- First gear of a solar toy, on the shaft of its small motor.
- Datum: the motor's front face, on the shaft's axis.
- Shaft: 1.5 mm thick and 6 mm long, with a knurl of 1.65 mm over its crests.
- A wall crosses in front of the motor and ends 1.4 mm from the datum.
- The pinion drives a nylon crown gear, 28 teeth, module 0.5, at 3.5 to 1. The crown's axis crosses the shaft's at a right angle, 10.97 mm out. Its teeth stand between 3.27 and 4.27 mm from the datum. Their tips are 1.72 mm from the shaft's axis, and the disc's face is 2.8 mm from it.
- A second wheel on the crown's axis begins 7.9 mm out.
- Up to 4,000 rpm, 0.17 mN m running and 0.39 stalled; dry.
- 100,000 a year, pressed on at the works.

A ratio of 3.5 against 28 teeth means 8 teeth, and the trouble with 8 teeth at module 0.5 is the shaft inside them. With standard teeth, only 0.64 mm would remain between root and bore. A profile shift of +0.35 lifts the root radius to 1.55 mm, leaves 0.8 mm of wall and reduces undercut. The tips are trimmed by 0.075 mm to a radius of 2.6 mm, which clears the crown's disc by 0.2 mm.

The crown's teeth are only 1 mm long, but the pinion is 4 mm wide. The extra width is for grip: the knurl bites into a 1.47 mm bore. It sits from 1.9 to 5.9 mm on the shaft, 0.5 mm clear of the wall. A lead-in at the motor's end of the bore starts the press straight.

Moulded acetal is tough enough to take the press fit and runs dry on nylon. Teeth and bore lie in the same mould half, so they stay concentric. The gate is on an end face.

The part in build123d (millimetres):

```python
"""Pinion. z = 0 is its outer end, 5.9 mm from the motor's front face; +z points to the motor."""

import functools
import math
from build123d import *

LEAD_IN = 0.3
MODULE, PRESSURE_ANGLE, BACKLASH = 0.5, 20, 0.12
PINION_TEETH = 8
PINION_SHIFT = 0.35
TIP_RELIEF = 0.075  # off the radius of the tooth tips
PINION_W = 4
PINION_BORE = 1.47


def cos(degrees):
    return math.cos(math.radians(degrees))


def tan(degrees):
    return math.tan(math.radians(degrees))


def outline(*points):
    """A face with straight sides."""
    with BuildSketch() as sketch:
        with BuildLine():
            Polyline(*points, close=True)
        make_face()
    return sketch.sketch


def turned(*points):
    """A profile (radius, z) revolved about z."""
    with BuildPart() as solid:
        revolve(Plane.XZ * outline(*points), Axis.Z)
    return solid.part


def hole(x, y, d, mouth, floor, angle=0):
    """A round hole from its mouth to its floor, with a lead-in; it narrows by the draft angle."""
    lead = math.copysign(LEAD_IN, floor - mouth)
    return Pos(x, y) * turned((0, mouth), (d / 2 + LEAD_IN, mouth), (d / 2, mouth + lead), (d / 2 - abs(floor - mouth) * tan(angle), floor), (0, floor))


def spur(teeth, shift, relief=TIP_RELIEF, deeper=0):
    """Outline of an involute wheel with a tooth on +x."""
    pitch = MODULE * teeth / 2
    base, root, tip = pitch * cos(PRESSURE_ANGLE), pitch - MODULE * (1.25 - shift) - deeper, pitch + MODULE * (1 + shift) - relief
    thickness = MODULE * (math.pi / 2 + 2 * shift * tan(PRESSURE_ANGLE)) - BACKLASH / 2

    def involute(angle):
        return math.tan(angle) - angle

    def flank(r, tooth, side):
        half = thickness / 2 / pitch + involute(math.radians(PRESSURE_ANGLE)) - involute(math.acos(min(base / r, 1)))
        angle = 2 * math.pi * tooth / teeth + side * half
        return r * math.cos(angle), r * math.sin(angle)

    start = max(base, root)
    with BuildSketch() as sketch:
        with BuildLine():
            for k in range(teeth):
                for side in (-1, 1):
                    ThreePointArc(*[flank(r, k, side) for r in (start, (start + tip) / 2, tip)])
                    if root < base:
                        Line(flank(root, k, side), flank(base, k, side))
                Line(flank(tip, k, -1), flank(tip, k, 1))
                Line(flank(root, k, 1), flank(root, k + 1, -1))
        make_face()
    return sketch.sketch


@functools.cache
def make_pinion():
    with BuildPart() as pinion:
        extrude(spur(PINION_TEETH, PINION_SHIFT), PINION_W, dir=(0, 0, 1))
        add(hole(0, 0, PINION_BORE, PINION_W, 0), mode=Mode.SUBTRACT)
    return pinion.part


result = make_pinion()
```
